- Locks the eyes and nose of a plush toy from inside the head, for good.
- 30,000 a year: three in each toy.
- Post: 6 mm across. Measured from the cloth's outer face, it is plain for 9.75 mm, then steps out to a 6.9 mm barb that tapers to 5.4 mm at 13 mm.
- It bears on 1 mm of plush backed by 1 mm of felt, both with a 6 mm hole, held flat round the post. They may be pressed in by about 0.3 mm.
- Room: 25 mm across; only soft stuffing behind.
- Pushed on by hand or with a simple tool, before the head is stuffed.
- Must hold when a child pulls the eye or nose with 90 N.

It has to spring over a barb once and then never let go, which suits nylon: tough, and able to bend without cracking. It is injection moulded in PA6.

A flange 18 mm across and 3 mm thick lies on the felt. Its bearing ring is about 202 mm², so 90 N presses with only 0.45 MPa, and it can't follow the post through a 6 mm hole. Behind it stands a cone, 8 mm deep overall, that narrows from 7.6 mm to a 6.1 mm bore. Two crossed slits of 0.8 mm split it into four claws, and run on into the flange so that the claws bend more easily.

Each claw opens 0.4 mm to pass the barb, then closes behind it with 0.05 mm to spare. A pull now pushes along the claws, not outward. They catch the barb on about 7 mm², or 13 MPa at 90 N. The claws thicken from 1.1 mm at the tip to the root.

CAD program (CadQuery, mm):

```python
"""Safety washer. Its flange lies on the felt at z = 0, 1.7 mm behind the cloth's outer face; the claws point to -z, into the head."""

import cadquery as cq

POST_D = 6
WASHER_D, WASHER_T, WASHER_H, WASHER_CONE_D, WASHER_SLIT = 18, 3, 8, 7.6, 0.8
CLAW_TIP = 1.1
CLAW_ROOT = 1.6

inner, cone = POST_D / 2 + 0.05, WASHER_CONE_D / 2
root = (inner + cone) / 2 + CLAW_ROOT
washer = (
    cq.Workplane("XZ")
    .polyline([(WASHER_D / 2, 0), (cone, 0), (inner, CLAW_TIP - WASHER_H), (inner, -WASHER_H), (inner + CLAW_TIP, -WASHER_H), (root, -WASHER_T - 0.7),
               (root + 0.7, -WASHER_T), (WASHER_D / 2, -WASHER_T)])
    .close()
    .revolve(360, (0, 0, 0), (0, 1, 0))
)
slit = cq.Workplane("XY").box(2 * root + 2, WASHER_SLIT, 2 * WASHER_H)
for angle in (45, 135):
    washer = washer.cut(slit.rotate((0, 0, 0), (0, 0, 1), angle))

result = washer
```
